The sampler's arm is a channel open below, and its belt drive hangs inside near the rear end. This part keeps fingers off it. The origin is the pulleys' axis, level with the arm's underside; y points rearward and z up. The opening runs from x = -33.6 to 21.6 between lips 6.4 mm high. Above them the channel is 3.4 mm wider each side, where leads pass. Its ceiling is at 52 with a 1 mm step. The drive's plate reaches forward to y = -22. The motor's lower end, 34 mm across, is at y = 38.4, z = 3, and gets warm. Belt strands leave forward at x = ±6.5, between z = 12 and 18, and are already fitted. A carriage comes as near as y = -25.5, and the arm ends at y = 62, where a cap closes it. Screws of 2.9 mm come through the right lip at y = ±15, z = 3.2. Nothing may hang below z = 0, the arm's underside. The beam's screws pass 1.6 mm under the arm, but always ahead of this part. Make 150 a year.

I close the drive off with a shallow floor and one upright wall, both 2 mm thick. The floor lies flush with the arm's underside and leaves 1 mm under the motor. Six slots of 30 x 3 mm below the motor let air in.

The wall stands at y = -24.5, 1 mm behind the carriage's nearest point and 0.5 mm ahead of the drive's plate. It reaches to 50.5 mm, just under the step in the ceiling. Because the belt is already there, the wall has two slits open at the top, 3 mm wide, and the cover is pushed up from below. The wall is as narrow as the opening, so the leads pass beside it. A triangular web stiffens its left edge.

Both screws come from the right, so a rib inside that edge holds their 2.4 mm pilot holes.

Slits, web and rib in one piece would make a costly mould for 150 a year. I print it in PA12.

The part in FreeCAD (millimetres):

```python
"""Drive cover. A floor under pulleys and motor, and a wall ahead of them. The leads pass beside the wall.
The origin here is the middle of the arm's lower front edge; the pulleys' axis, the brief's origin, is at x = 6, y = 421."""

import FreeCAD as App
import Part
from FreeCAD import Vector

RIGHT = Vector(1, 0, 0)
LEFT = Vector(-1, 0, 0)
BOTH = (-1, 1)
SEAM = 0.3
MOTOR_X = -38.4
PULLEY_D = {16: 9.7, 20: 12.2, 60: 37.7}  # GT2 tip diameters
BELT_T = 0.75
BELT_W = 6
BELT_Z = 34
STRAND = PULLEY_D[20] / 2 + BELT_T
SHOULDER_H = 1
OVERRUN = 6.5  # the carriage's room past the touch of its end buffer, which stops its 0.6 J in 5.5
BEAM_Y = 350
X_RAIL_Y = 64
SADDLE_Y = (-53, 57)
ARM_Y = 91
ARM_W = 68
ARM_H = 58
ARM_L = 483
ARM_ROOF = 6
ARM_BEAD = 6.4
CEILING = ARM_H - ARM_ROOF
Y_RANGE = (-10, 260)
Y_DRIVE = (6, 421)
NIP_T = 2
NIP_SLIT = 3
NIP_SCREWS = ((16, 27), (406, 436))
NIP_X = ARM_W / 2 - ARM_BEAD
NIP_Y = (33, BEAM_Y + X_RAIL_Y - ARM_Y + SADDLE_Y[1] - Y_RANGE[0] + OVERRUN)


def block(x0, x1, y0, y1, z0, z1):
    return Part.makeBox(x1 - x0, y1 - y0, z1 - z0, Vector(x0, y0, z0))


def drill(part, points, way, d, depth):
    return part.cut([Part.makeCylinder(d / 2, depth, Vector(*p), way) for p in points])


def slots(part, points, length, width, depth):
    """Slots along y, cut up from z = 0."""
    r = width / 2
    h = length / 2 - r
    tools = []
    for x, y in points:
        a, b = Vector(x + r, y - h, 0), Vector(x + r, y + h, 0)
        c, d = Vector(x - r, y + h, 0), Vector(x - r, y - h, 0)
        wire = Part.Wire([
            Part.LineSegment(a, b).toShape(),
            Part.Arc(b, Vector(x, y + h + r, 0), c).toShape(),
            Part.LineSegment(c, d).toShape(),
            Part.Arc(d, Vector(x, y - h - r, 0), a).toShape(),
        ])
        tools.append(Part.Face(wire).extrude(Vector(0, 0, depth)))
    return part.cut(tools)


def nip_fittings(part, wall, pair, y0, y1):
    """Slits for the belt in a cover's wall, which open upward, and a rib for its two screws."""
    for x in (Y_DRIVE[0] + u * (STRAND - BELT_T / 2) for u in BOTH):
        part = part.cut(block(x - NIP_SLIT / 2, x + NIP_SLIT / 2, wall, wall + NIP_T, CEILING - BELT_Z - BELT_W - 2, CEILING))
    part = part.fuse(block(NIP_X - 9.5, NIP_X, y0, y1, 0, ARM_BEAD))
    return drill(part, [(NIP_X, y, ARM_BEAD / 2) for y in pair], LEFT, 2.4, 8)


left, front, rear = SEAM - NIP_X, NIP_Y[1], ARM_L - SEAM
part = block(left, NIP_X, front, rear, 0, ARM_BEAD)
part = part.cut(block(left + NIP_T, NIP_X - NIP_T, front, rear - NIP_T, NIP_T, ARM_BEAD))
part = part.fuse(block(left, NIP_X, front, front + NIP_T, 0, CEILING - SHOULDER_H - 0.5))
gusset = Part.makePolygon([
    Vector(left, front, 0),
    Vector(left, front + 30, 0),
    Vector(left, front, CEILING - 10),
    Vector(left, front, 0),
])
part = part.fuse(Part.Face(gusset).extrude(RIGHT * NIP_T)).removeSplitter()
part = nip_fittings(part, front, NIP_SCREWS[1], front, NIP_SCREWS[1][1] + 4)
part = slots(part, [(Y_DRIVE[0] + 7 * k, Y_DRIVE[1] - MOTOR_X) for k in range(-3, 3)], 30, 3, NIP_T)  # cool the motor

result = part.removeSplitter()
Part.show(result)
```
